Between the drive bay and the battery bay of a driverless warehouse truck stands a cross wall that stiffens the chassis and carries a 25 kg sensor column, whose weight acts about 60 mm in front of its top edge. Measured from the centreline and the ground, it meets the floor plate at 90 mm, the side walls at x ±428 and the column's seat at 1,080 mm; a 20 kg plate of electrical modules is held on its front by M6 screws at (±392, 630), (±392, 805) and (±130, 805), with a fan of 112 mm throat at (305, 705) that must blow through. Power and signal leads of up to 12 mm cross on both sides between x 160 and 410, about 1,030 mm up, and 150 walls are needed a year.

This is a flat wall with openings, so it is laser-cut from 12 mm S355 and welded in along its edges. At 856 x 990 mm it fills the space between the side walls, from floor plate to column seat. The column's weight acts 60 mm ahead of it, but 25 kg hardly bends a plate this wide.

Twelve millimetres gives the M6 screws ample thread. They can then be driven from the front alone, with no nuts behind, where the battery bay is full.

The leads pass through two slots of 250 x 50 mm. Their round ends have no corners to start a crack, and a rubber liner on the edge still leaves 46 mm of height. The fan gets a 112 mm hole to match its throat.

The M6 holes are drilled and tapped in a jig, so that the module plate fits any truck.

The model, in FreeCAD:

```python
"""Bulkhead, drawn lying on its rear face: x runs from the centreline, y is the truck's height z above the ground, and the front face looks up."""

import FreeCAD as App
import Part
from FreeCAD import Vector

SIDES = (-1, 1)


def pairs(*points):
    """Each point on the left and on the right."""
    return [(s * p[0], *p[1:]) for s in SIDES for p in points]


CLEARANCE = 70
FLOOR_T = 20
WALL_T = 10
FLOOR_Z = CLEARANCE + FLOOR_T
BODY_X = 438
INSIDE_X = BODY_X - WALL_T
BULKHEAD_T = 12
BULKHEAD_Z = 1080
BULKHEAD_WINDOW = (285, 1030, 250, 50)                  # x, z, length, width
PLATE_SCREWS = pairs((392, 630), (392, 805), (130, 805))
FAN_AT = (305, 705)
FAN = (120, 38, 112)


def rounds(points, diameter):
    return [Part.makeCylinder(diameter / 2, BULKHEAD_T, Vector(x, y, 0)) for x, y in points]


def slot(x, y, length, width):
    r = width / 2
    left = x - length / 2 + r
    right = x + length / 2 - r
    edges = [
        Part.LineSegment(Vector(left, y - r, 0), Vector(right, y - r, 0)).toShape(),
        Part.Arc(Vector(right, y - r, 0), Vector(right + r, y, 0), Vector(right, y + r, 0)).toShape(),
        Part.LineSegment(Vector(right, y + r, 0), Vector(left, y + r, 0)).toShape(),
        Part.Arc(Vector(left, y + r, 0), Vector(left - r, y, 0), Vector(left, y - r, 0)).toShape(),
    ]
    return Part.Face(Part.Wire(edges)).extrude(Vector(0, 0, BULKHEAD_T))


bulkhead = Part.makeBox(2 * INSIDE_X, BULKHEAD_Z - FLOOR_Z, BULKHEAD_T, Vector(-INSIDE_X, FLOOR_Z, 0))
for s in SIDES:
    bulkhead = bulkhead.cut(slot(s * BULKHEAD_WINDOW[0], *BULKHEAD_WINDOW[1:]))
for hole in rounds([FAN_AT], FAN[2]) + rounds(PLATE_SCREWS, 6):
    bulkhead = bulkhead.cut(hole)

result = bulkhead
Part.show(result)
```
